- Carries a tilting camera head and its video board under a toy quadcopter's nose.
- Datum: middle of the tilt axis; y aft, z up. The ground is at z −17.
- Head: barrel of 7.6 mm radius, 18 mm wide; hood 12.5 mm long and 11.2 mm high at its root. Stubs, 4 mm thick, reach x ±11.1, each with a 4 x 1 mm rubber ring. It tilts by hand from level to 90° down, stays put by friction, and needs a stop at each end. Its level stop is two lugs, 5.4 mm below the axis.
- Video board: 22 x 34 mm, y 15.5 to 49.5, underside at z −2, 1.4 mm screws at 8/22.5 and −8/41. It gives off 1 W.
- Hull: opening 29.4 mm wide, ending at y 54.6; seats at z 0.1 for the rim; 1.4 mm screws at ±17.2/24.9 under faces at z −3.6. Two fingers, at x ±9.95 to ±11.05 and 3.2 mm wide along y, reach down to z 2.1 over the stubs.
- 100,000 a year.

One ABS moulding can be both the head's bearing and the board's box, with a 1.2 mm floor and 1.0 mm sides.

Two cheeks rise at the front with their inner faces at x ±9.8. That leaves 0.8 mm beside the barrel, so each 1 mm ring is squeezed by 0.2 mm and gives the friction. The stubs lie in grooves 1.5 mm deep that open upward, and the head simply drops in. Once the tray is on the hull, the hull's two fingers close the grooves, 0.1 mm above the stubs, and keep the head from lifting out. The cheeks are 4 mm thick, too much for a clean moulding, so a side core hollows each from outside.

The floor stops the head's lugs at level. A lip at the floor's front edge meets the hood when it looks straight down.

Two posts carry the video board at z −2, and twelve openings in the floor, eight of them large, let out its heat. Two ears, 1.2 mm thick, take the hull screws, and the rim bears on the hull's seats so that the ears don't carry every knock.

The part in CadQuery (millimetres):

```python
"""Camera tray. The middle of the tilt axis, the brief's datum, is here at (0, -79.5, 17); y is aft and z up, as in the brief."""

import math
import cadquery as cq

WALL, THIN, DRAFT, GAP = 1.2, 1.0, 1.0, 0.2  # hull wall, wall of small cases, draft, running gap
TILT_Y = -79.5
TILT_Z = 17
SMALL = (1.4, 1.1, 1.7, 3.0, 3.2)
BARREL_R = 7.6
BARREL_HALF = 9
HOOD_HALF = 5.6
HOOD_DRAFT = 4
STUB_D = 4
LEVEL_STOP = (4.2, 6.2)
TRAY_HALF, TRAY_Y, TRAY_Z, TRAY_EAR, EAR_Z = 14.6, (-71.5, -25), (10.4, TILT_Z), (17.2, -54.6), (12.2, 13.4)
CHEEK_X, CHEEK_R, CHEEK_Y, GROOVE_DEPTH = (BARREL_HALF + 0.8, 13.8), 7.2, -78.3, 1.5
WIFI_Z = 14
WIFI_SCREWS = [(8, -57), (-8, -38.5)]


def sin(a):
    return math.sin(math.radians(a))


def cos(a):
    return math.cos(math.radians(a))


def tan(a):
    return math.tan(math.radians(a))


def polar(r, a):
    return r * cos(a), r * sin(a)


def pairs(points):
    return [(side * x, *rest) for x, *rest in points for side in (1, -1)]


def oblong(x0, x1, y0, y1):
    """A rectangle whose sides stand inset inside the given ones."""
    return lambda wp, inset: wp.moveTo((x0 + x1) / 2, (y0 + y1) / 2).rect(x1 - x0 - 2 * inset, y1 - y0 - 2 * inset)


def drafted(shape, z0, z1, draft=DRAFT, inset=0, plane="XY"):
    """shape(workplane, inset) carried from z0 to z1 along the plane's normal and narrowing by the draft."""
    sections = [
        shape(cq.Workplane(plane).workplane(offset=z), inset + abs(z - z0) * tan(draft)).val()
        for z in (z0, z1)
    ]
    return cq.Workplane(obj=cq.Solid.makeLoft(sections, True))


def tongue(wp, r, length, flare):
    """A round end about the tilt axis, and two sides that spread from it upward."""
    x, y = r * cos(flare), r * sin(flare)
    half = x + (length + y) * tan(flare)
    return (
        wp.moveTo(TILT_Y - x, TILT_Z - y)
        .threePointArc((TILT_Y, TILT_Z - r), (TILT_Y + x, TILT_Z - y))
        .lineTo(TILT_Y + half, TILT_Z + length)
        .lineTo(TILT_Y - half, TILT_Z + length)
        .close()
    )


def cheek_outline(wp, inset):
    """A cheek of the tray, in y and z."""
    arc = [(CHEEK_Y + y, TILT_Z + z) for y, z in (polar(CHEEK_R - inset, a) for a in (62, 167, 272))]
    return (
        wp.moveTo(*arc[0])
        .threePointArc(arc[1], arc[2])
        .lineTo(TRAY_Y[0] + 2 - inset, TRAY_Z[0] + inset)
        .lineTo(TRAY_Y[0] + 2 - inset, TILT_Z + 3 - inset)
        .close()
    )


def tray_outline(wp, inset):
    """The tray's rounded rectangle, in x and y."""
    return (
        wp.moveTo(0, (TRAY_Y[0] + TRAY_Y[1]) / 2)
        .rect(2 * (TRAY_HALF - 1.5), TRAY_Y[1] - TRAY_Y[0] - 2 * 1.5)
        .offset2D(1.5 - inset)
    )


def cheek_dish():
    """The hollow in the left cheek's outer face, round the boss behind the stub's groove."""
    dish = drafted(cheek_outline, CHEEK_X[1] + 1, CHEEK_X[0] + 1.3, 3, THIN, plane="YZ")
    boss = drafted(lambda wp, i: tongue(wp, STUB_D / 2 + 1.3 - i, 9, 0), CHEEK_X[0], CHEEK_X[0] + GROOVE_DEPTH + THIN, 3, plane="YZ")
    return dish.cut(boss)


def between_cheeks(z):
    half = CHEEK_X[0] - (TILT_Z - z) * tan(0.6)
    return drafted(oblong(-half, half, -90, -60), z, 30, -0.6)


def stub_groove():
    """Open upward in the left cheek's inner face"""
    return drafted(lambda wp, i: tongue(wp, STUB_D / 2 + 0.1, 9, 2), CHEEK_X[0] - 1, CHEEK_X[0] + GROOVE_DEPTH, 0, plane="YZ")


(y0, y1), (z0, z1) = TRAY_Y, TRAY_Z
floor = z0 + WALL
lower, upper = [drafted(oblong(0, CHEEK_X[1], -95, -60), TILT_Z, z, 0.6) for z in (5, 30)]
cheek = (
    drafted(cheek_outline, CHEEK_X[0] - 1, CHEEK_X[1], 0, plane="YZ")
    .intersect(lower.union(upper))
    .cut(between_cheeks(5))
    .cut(stub_groove())
)

stop = TILT_Y + HOOD_HALF - (TILT_Z - floor + 0.4) * tan(HOOD_DRAFT)
# the hood meets this lip when it looks straight down
lip = cq.Workplane(origin=(-CHEEK_X[0] - 0.5, stop, z0)).box(2 * CHEEK_X[0] + 1, y0 + 1 - stop, WALL, centered=False)
barrel = cq.Workplane("YZ", origin=(0, TILT_Y, TILT_Z)).circle(BARREL_R + GAP).extrude(CHEEK_X[0] + 1, both=True)
dish = cheek_dish()
tray = (
    drafted(tray_outline, z1, z0)
    .union(lip)
    .cut(barrel)
    .union(cheek)
    .union(cheek.mirror("YZ"))
    .cut(drafted(oblong(THIN - TRAY_HALF, TRAY_HALF - THIN, y0 + 2.2, y1 - THIN), z1, floor))
    .cut(drafted(oblong(-CHEEK_X[0] + 0.5, CHEEK_X[0] - 0.5, y0 + THIN, y0 + 4), z1, floor))
    .cut(drafted(oblong(-LEVEL_STOP[1] - 0.8, LEVEL_STOP[1] + 0.8, y0 - 2, y0 + 3), z1, floor, 3))
    .cut(dish)
    .cut(dish.mirror("YZ"))
)

ear_sketch = (
    cq.Sketch()
    .push(pairs([((TRAY_EAR[0] + TRAY_HALF - 0.5) / 2, TRAY_EAR[1])]))
    .rect(TRAY_EAR[0] - TRAY_HALF + 0.5, 4.6)
    .reset()
    .push(pairs([TRAY_EAR]))
    .circle(2.3)
    .circle(SMALL[2] / 2, mode="s")
    .reset()
)
tray = tray.union(cq.Workplane(origin=(0, 0, EAR_Z[0])).placeSketch(ear_sketch).extrude(EAR_Z[1] - EAR_Z[0]))

post_height = WIFI_Z + 1 - floor
posts = (
    cq.Workplane(origin=(0, 0, floor))
    .pushPoints(WIFI_SCREWS)
    .circle(SMALL[4] / 2 + post_height * tan(0.6))
    .extrude(post_height, taper=0.6)
)
pilots = (
    cq.Workplane(origin=(0, 0, floor - 0.4))
    .pushPoints(WIFI_SCREWS)
    .circle(SMALL[1] / 2)
    .extrude(post_height + 0.4)
)
tray = tray.union(posts).cut(pilots)

# ribs and the round boss of the underside
rib_sketch = (
    cq.Sketch()
    .rarray(2.7, 1, 7, 1)
    .rect(1.4, y1 - y0 - 1.5)
    .reset()
    .push([(0, (y1 - y0) / 2 - 6.5)])
    .circle(5.2)
    .circle(3.8, mode="s")
    .circle(1.8)
    .reset()
)
tray = tray.union(cq.Workplane(origin=(0, (y0 + y1) / 2, z0)).placeSketch(rib_sketch).extrude(-0.6))

# vents
vents = (
    cq.Workplane(origin=(0, -47.5, z0))
    .rarray(22.6, 9, 2, 4)
    .rect(3.4, 3.6)
    .extrude(WALL)
    .rarray(22.6, 38.5, 2, 2)
    .circle(0.8)
    .extrude(WALL)
)
result = tray.cut(vents)
```
